Needed 6,000 times a year: the middle body of a fanless servo motor, which grips the wound stator, sheds its heat and joins two brackets 96 mm apart. From the middle of the front face, with z forward, the stator is 73 mm long with its front at z = −16 and measures 163.82 mm +0.025/0 outside; the front bracket has a 162 mm spigot and the rear one a 164 mm spigot, both 6.5 mm long with O-rings; M8 screws enter both ends at (47, 78) and every 90° from there, up to 17 mm deep, and the rear end also at (−47, 78) and (47, −78). The grip must pass 64 N m with stator and frame at 120 °C, and the outside must stay within a 176 mm square and clear of 24 mm washers centred on a 200 mm circle at 45°.

The outline can be the same from end to end, so it is extruded in 6063-T6, sawn, bored and tapped. The bores at both ends are finished after the stator is shrunk in.

It measures 173 mm across the flats. Corner hollows of R14 clear the washers by 0.9 mm and leave 5.3 mm of wall over the stator. Four grooves on each side of the midline, on two flanks, add cooling surface. Their floors lie on a radius of 86 mm, which keeps 4.2 mm of wall.

The seat is 163.6 mm −0.04/0, a grip of 0.22 to 0.285 mm. Heating by 100 K takes 0.19 mm of this, and the rest still holds the torque by friction. The stator enters from the rear and stops on a 0.8 mm shoulder where the bore narrows to 162 mm.

Threads are 19 mm deep, so the longest screw doesn't bottom. The bore mouths taper at 20° to lead the O-rings in.

The part in CadQuery (millimetres):

```python
"""Frame."""

import math
import cadquery as cq

EDGE_BREAK = 0.3  # on the edges that facing leaves on flange and frame
SEAL_LEAD, SEAL_LEAD_ANGLE = 1.5, 20  # lead-in of the bores that take an O-ring or the oil seal
DRILL_POINT = 140
PITCH = {2.5: 0.45, 3: 0.5, 4: 0.7, 6: 1, 8: 1.25}  # ISO 261 coarse
TAP_DRILL = {2.5: 2.05, 3: 2.5, 4: 3.3, 6: 5, 8: 6.8}
FRONT_REGISTER = 162
MAIN_REGISTER = 164
FLANGE_T = 18
FRAME_L = 96
FRAME_AT = -FLANGE_T
FLANGE = 176
HALF, LAND, HOLLOW_R, EDGE_R = 86.5, 57.5, 14, 2  # half the section, half a flat, corner hollows, edges
TIE = (47, 78)  # an M8 housing screw, along and across a flat; the four stand in a pinwheel
RIB_GROOVES, RIB_GROOVE_W, RIB_PITCH, RIB_FIRST, RIB_FLOOR_R, RIB_EDGE_R = 4, 5, 8, 12.5, 86, 0.5
TOP_GROOVE_AT, TOP_GROOVE_W, TOP_GROOVE_DEPTH = 36.5, 7, 4
FRAME_THREAD = 19
SHEET = 0.5
LAYERS = 146
STACK_AT = -34
STATOR_SEAT = 163.6
SEAT_LEAD = 1
STACK = LAYERS * SHEET
STACK_END = STACK_AT - STACK


def lean(height, draft):
    return abs(height) * math.tan(math.radians(draft))


TIES = [(TIE[0], TIE[1]), (-TIE[1], TIE[0]), (-TIE[0], -TIE[1]), (TIE[1], -TIE[0])]
BRACKET_TIES = [(-TIE[0], TIE[1]), (TIE[0], -TIE[1])]


def revolved(points):
    """A solid of revolution about Z, from (r, z) points."""
    return cq.Workplane("XZ").polyline(points).close().revolve(360, (0, 0, 0), (0, 1, 0))


def seal_bore_line(d, mouth, floor):
    """A bore's outline from its lead-in down to its floor."""
    way = math.copysign(1, floor - mouth)
    return [(d / 2 + lean(SEAL_LEAD, SEAL_LEAD_ANGLE), mouth), (d / 2, mouth + way * SEAL_LEAD), (d / 2, floor)]


def drill_depth(size, thread):
    return thread + 2 * PITCH[size]


def tapped_hole(size, thread):
    """A blind tapped hole with its mouth at the origin, going down."""
    core, depth = TAP_DRILL[size] / 2, drill_depth(size, thread)
    return revolved([
        (0, 0), (size / 2, 0), (size / 2, -thread), (core, -thread), (core, -depth),
        (0, -depth - lean(core, 90 - DRILL_POINT / 2)),
    ])


def body_outline():
    """The square with four hollowed corners, which leave room for the mounting bolts."""
    return (
        cq.Sketch()
        .rect(2 * HALF, 2 * LAND)
        .rect(2 * LAND, 2 * HALF)
        .clean()
        .vertices("not (>X or <X or >Y or <Y)")
        .fillet(HOLLOW_R)
        .reset()
        .vertices(">X or <X or >Y or <Y")
        .fillet(EDGE_R)
        .reset()
    )


FRAME_BORE = [
    *seal_bore_line(MAIN_REGISTER, -FRAME_L, STACK_END - FRAME_AT - SEAT_LEAD),
    (STATOR_SEAT / 2, STACK_END - FRAME_AT),
    (STATOR_SEAT / 2, STACK_AT - FRAME_AT),
    *reversed(seal_bore_line(FRONT_REGISTER, 0, STACK_AT - FRAME_AT)),
]


def frame_section():
    """The extrusion's outline: ribs on the sides at +x and -x, whose grooves stop on a circle round the stator, and two wider grooves on each of the other sides."""
    grooves = (
        cq.Sketch()
        .push([(0, side * (RIB_FIRST + k * RIB_PITCH)) for k in range(RIB_GROOVES) for side in (1, -1)])
        .rect(FLANGE, RIB_GROOVE_W)
        .reset()
        .circle(RIB_FLOOR_R, mode="s")
    )
    groove_corners = cq.selectors.BoxSelector(
        (-FLANGE, -TIE[0], -1), (FLANGE, TIE[0], 1)
    ) + cq.selectors.BoxSelector((-TIE[0], -FLANGE, -1), (TIE[0], FLANGE, 1))
    return (
        body_outline()
        .face(grooves, mode="s")
        .push([(x, y) for x in (-TOP_GROOVE_AT, TOP_GROOVE_AT) for y in (-HALF, HALF)])
        .rect(TOP_GROOVE_W, 2 * TOP_GROOVE_DEPTH, mode="s")
        .reset()
        .vertices(groove_corners)
        .fillet(RIB_EDGE_R)
        .reset()
    )


front_hole = tapped_hole(8, FRAME_THREAD)
rear_hole = front_hole.rotate((0, 0, 0), (1, 0, 0), 180)

front_holes = cq.Workplane("XY").pushPoints(TIES).eachpoint(lambda loc: front_hole.val().moved(loc))
rear_holes = (
    cq.Workplane("XY", origin=(0, 0, -FRAME_L))
    .pushPoints(TIES + BRACKET_TIES)
    .eachpoint(lambda loc: rear_hole.val().moved(loc))
)

frame = (
    cq.Workplane("XY")
    .placeSketch(frame_section())
    .extrude(-FRAME_L)
    .faces("|Z")
    .edges()
    .chamfer(EDGE_BREAK)
    .cut(revolved([(0, -FRAME_L), *FRAME_BORE, (0, 0)]))
    .cut(front_holes)
    .cut(rear_holes)
)

result = frame
```
